Children will put toys and a lamp on this surface, and one of 25 kg may sit on it. It covers a chest that stands against a taller cupboard on its left. Work from the cupboard's side and the chest's front face: the chest is 715 mm wide and 400 deep. The supports are level with each other: a front edging to 45 back, a right edging from 670 across, a rear strip from 370 to 400 back, and a left bearer 40 wide. The two edgings rise in steps, each set 12 mm back from the one below and rounded to 10 mm; the surface must continue them as a third step. It is in a heated bedroom, painted, and 200 are made each year.

The third step starts 24 mm behind the front and 24 mm in from the right side. That leaves a board 691 × 376 mm, square against the cupboard and at the rear.

I choose 12 mm plywood, which matches the height of a step and stays flat and stable on glued supports. The free depth between the front edging and the rear strip is 325 mm. A 250 N child at the middle, carried by a strip as wide as that span, gives 20 N m and less than 3 N/mm².

The sheet is sawn to size, and the top edges at the front and right are rounded to 10 mm on the router. No holes are needed, as it is glued down all round. The visible faces are painted.

CAD program (CadQuery, mm):

```python
"""Chest top."""

import cadquery as cq

WIDTH = 1240
DEPTH = 400
CUPBOARD_W = 525
STEP, STEP_R = 12, 10  # each of the three rounded steps of a top
CHEST_W = WIDTH - CUPBOARD_W

width = CHEST_W

panel = (
    cq.Workplane("XY", origin=(0, 2 * STEP, 0))
    .box(width - 2 * STEP, DEPTH - 2 * STEP, STEP, centered=False)
    .faces(">Z")
    .edges("<Y or >X")
    .fillet(STEP_R)
)

result = panel
```
